Three identical reduction gears stand between a small motor and the crank that moves a toy dog's head, each reducing 3.8:1. The first is driven by a 10-tooth pinion of module 0.5, 20° pressure angle and +0.35 profile shift, at 12 mm centres. Each drives the next at 12 mm, and the last drives a 46-tooth wheel, 4.5 mm wide with -0.35 shift, at 14 mm. They turn on fixed 2 mm steel pins with 7.9 mm of room along each pin, and every gear sits 3 mm higher than the one before. The motor runs at up to 6,800 rpm, and when it stalls the crank sees 0.23 N m. The toy needs 300,000 of these gears a year, running quietly with one greasing for life.

Centres of 12 mm at module 0.5 leave 48 teeth to share, and 3.8:1 divides them into a wheel of 38 and a pinion of 10. Making both as one acetal moulding means that nothing can slip between them, and acetal turns on the steel pin without a bush.

The wheel is 2.5 mm wide, which leaves 0.5 mm to the next wheel 3 mm higher. The pinion is 5 mm long, so that the last gear covers nearly the whole 4.5 mm of the crank's wheel, wherever its end play puts it. Together they make 7.5 mm, with 0.4 mm of end play.

A stalled motor puts 0.23 N m / 11.5 mm = 20 N on the last pinion's teeth. With a form factor of about 0.3 that is 20 / (4.5 x 0.5 x 0.3) = 30 MPa, which acetal stands for the short time.

Ten teeth would be badly undercut, so the pinion is shifted by +0.35 and the wheel by -0.35. The bore is 2.1 mm. A 1 mm recess in the wheel's face thins its web.

The model, in CadQuery:

```python
"""Compound gear."""

import math
import cadquery as cq

PIN_D = 2.0
# module, count, shift
PINION = (0.5, 10, 0.35)
HEAD_WHEEL = (0.5, 38, -0.35)
BACKLASH = 0.1
WHEEL_W = 2.5
GEAR_L = 7.5


def tip_r(teeth):
    module, count, shift = teeth
    return module * (count / 2 + shift + (0.95 if shift > 0 else 1))


def toothed(teeth, z0, z1):
    """Involute spur teeth, 20 degrees, one of them on +X."""
    (module, count, shift), pressure = teeth, math.radians(20)
    pitch = module * count / 2
    base, root, tip = pitch * math.cos(pressure), pitch - module * (1.25 - shift), tip_r(teeth)
    involute = lambda a: math.tan(a) - a
    thickness = module * (math.pi / 2 + 2 * shift * math.tan(pressure)) - (0 if shift > 0 else BACKLASH)
    half = lambda r: thickness / (2 * pitch) + involute(pressure) - involute(math.acos(min(base / r, 1)))
    middle = 0.6 * base + 0.4 * tip

    def at(r, way, n):
        angle = 2 * math.pi * n / count + way * half(r)
        return r * math.cos(angle), r * math.sin(angle)

    profile = cq.Workplane("XY", origin=(0, 0, z0)).moveTo(*at(root, 1, -1))
    for k in range(count):
        profile = (
            profile.lineTo(*at(root, -1, k))
            .lineTo(*at(base, -1, k))
            .threePointArc(at(middle, -1, k), at(tip, -1, k))
            .lineTo(*at(tip, 1, k))
            .threePointArc(at(middle, 1, k), at(base, 1, k))
            .lineTo(*at(root, 1, k))
        )
    return profile.close().extrude(z1 - z0)


wheel = HEAD_WHEEL
wheel_w = WHEEL_W
pinion = PINION
length = GEAR_L

bore = PIN_D + 0.1
groove_d = tip_r(wheel) + 2
groove = (
    cq.Workplane("XY", origin=(0, 0, wheel_w))
    .circle((groove_d + 3.2) / 2)
    .circle((groove_d - 3.2) / 2)
    .extrude(-1)
)

result = (
    toothed(wheel, 0, wheel_w)
    .union(toothed(pinion, wheel_w, length))
    .cut(groove)
    .faces("<Z")
    .workplane(origin=(0, 0, 0))
    .cskHole(bore, bore + 2 * 0.3, 90)
)
```
